- Front half of the body of a vane air motor, up to 8 bar.
- Datum: joint with the rear half, on the shaft's axis; 0° is the middle of the divider between the chamber's ends, and angles count anticlockwise seen from the front.
- Vane with seal: radius 16.2 mm and 8.2 mm deep on this side with its lips free, which the chamber must bend by 0.2 mm; 4.5 mm thick, on a 12 mm hub; it swings 253°.
- Seal between the halves: a 1 mm bead at radius 17.4 mm and along 0°, with a 3.6 mm wide foot reaching 9 mm from the axis.
- A flat flange backs this part 9.5 mm ahead. In its 15 mm bore a bearing's outer ring starts 18 mm ahead and must be held there. The shaft is 8 mm.
- At radius 20.3 mm: M3 screws passing through at 45°, 135°, 225° and 315°, M3 screws ending here at 90° and 270°, 2 mm pins from the rear half at 0° and 160°, and one from the front at 160°, 3 mm deep, which sets the motor's angle.
- A neighbour passes 24 mm from the axis at 0°.
- 1,000 a year.

The part is mostly round, so it is turned from 6061; the chamber and divider are then milled. Hard anodising gives the seals a surface that wears slowly.

The outside is 46 mm across, which passes the neighbour by 1 mm and leaves 1 mm outside the through holes. The chamber is 8 mm deep, so its floor is only 1.5 mm thick. The flange behind supports it against the air.

A 14.96 mm spigot, 8.5 mm long, enters the flange and bears on the bearing's outer ring. Its end is relieved by 0.5 mm across 12 mm, so it can't touch the turning inner ring.

The bead's groove is 0.78 mm deep and squeezes the 1 mm bead by 0.22 mm. A 3.4 mm slot grips the seal's foot. The pin holes aren't opposite each other, so the halves close one way only. They go right through, so the one at 160° can also take a pin from the front to set the motor's angle.

The model, in build123d:

```python
"""Front housing. Its spigot enters the flange and holds the front bearing's outer ring. Z points ahead; the joint with the rear half is at Z = -12"""

from math import cos, radians, sin
from build123d import *

LEAD = 0.3
CLEAR = {2: 2.4, 3: 3.4, 4: 4.5, 5: 5.5}  # clearance holes
DRIVE_BEARING = (6, 15, 5)
MOTOR_D = 46
FLANGE_T = 2.5
FLANGE_LIP = 11
SPLIT, CHAMBER_R, CHAMBER_W, CHAMBER_CORNER, DIVIDER_ANGLE = -12, 16, 16, 1.8, 44
SHAFT_HOLE = 8.4
RING_RELIEF, END_FLOAT = 12, 0.5  # room for a bearing's inner ring, across and deep
HUB_D = 12
HUB_GAP = 0.2
VANE_T = 4.5
WIPER_GROOVE = 3.4
WIPER_DEPTH = 3
WIPER_CORNER = 1.6
BEAD_R = 17.4
BEAD_GROOVE = 1.4
BEAD_DEPTH = 0.78
BOLT_R = 20.3
DOWEL_D = 2
DOWEL_ANGLES = (0, 160)
DRIVE_BEARING_AT = FLANGE_LIP - DRIVE_BEARING[2]
ON_BASE = (Align.CENTER, Align.CENTER, Align.MIN)
CUT = Mode.SUBTRACT


def circle_point(radius, angle):
    return (radius * cos(radians(angle)), radius * sin(radians(angle)))


BOLTS = [circle_point(BOLT_R, a) for a in (45, 135, 225, 315)]  # angles count from X, which runs along the middle of the divider
CLOSING_SCREWS = [circle_point(BOLT_R, a) for a in (90, 270)]
MOTOR_DOWELS = [circle_point(BOLT_R, a) for a in DOWEL_ANGLES]


def step(diameter, start, end, mode=Mode.ADD):
    """A turned step or a bore along Z."""
    with Locations((0, 0, min(start, end))):
        Cylinder(diameter / 2, abs(end - start), align=ON_BASE, mode=mode)


def rims(part, *circles):
    """The round edges of the given (diameter, z)."""
    return [e for e in part.edges().filter_by(GeomType.CIRCLE) for d, z in circles if abs(2 * e.radius - d) < 1e-3 and abs(e.arc_center.Z - z) < 1e-3]


def corners(sketch, *points):
    return [sketch.vertices().sort_by_distance((*p, 0))[0] for p in points]


def chamber():
    """The room that the vane sweeps, with the divider between its two ends and the groove for the hub's wiper; its mouth stays sharp, as the lips cross the joint"""
    apex = VANE_T / 2 / sin(radians(DIVIDER_ANGLE))
    tips = [(apex + x, y) for x, y in (circle_point(2 * CHAMBER_R, a) for a in (-DIVIDER_ANGLE, DIVIDER_ANGLE))]
    with BuildSketch() as room:
        Circle(CHAMBER_R)
        Polygon((apex, 0), *tips, align=None, mode=CUT)
        fillet(corners(room, *tips), CHAMBER_CORNER)
        Circle(HUB_D / 2 + HUB_GAP)
        RectangleRounded(HUB_D / 2 + WIPER_DEPTH, WIPER_GROOVE, WIPER_CORNER, align=(Align.MIN, Align.CENTER))
    return room.sketch


spigot = DRIVE_BEARING[1] - 0.04
with BuildPart() as housing:
    step(MOTOR_D, SPLIT, -FLANGE_T)
    step(spigot, -FLANGE_T, DRIVE_BEARING_AT)
    step(SHAFT_HOLE, SPLIT, DRIVE_BEARING_AT, CUT)
    step(RING_RELIEF, DRIVE_BEARING_AT - END_FLOAT, DRIVE_BEARING_AT, CUT)
    chamfer(rims(housing, (spigot, DRIVE_BEARING_AT), (MOTOR_D, -FLANGE_T), (MOTOR_D, SPLIT)), LEAD)
    extrude(Pos(Z=SPLIT) * chamber(), CHAMBER_W / 2, dir=(0, 0, 1), mode=CUT)
    with BuildSketch(Plane.XY.offset(SPLIT)):
        Circle(BEAD_R + BEAD_GROOVE / 2)
        Circle(BEAD_R - BEAD_GROOVE / 2, mode=CUT)
        Rectangle(BEAD_R, BEAD_GROOVE, align=(Align.MIN, Align.CENTER))
    extrude(amount=BEAD_DEPTH, mode=CUT)
    for diameter, places in ((CLEAR[3], BOLTS), (3, CLOSING_SCREWS), (DOWEL_D, MOTOR_DOWELS)):
        with Locations(*places):
            step(diameter, SPLIT, -FLANGE_T, CUT)

result = housing.part
```
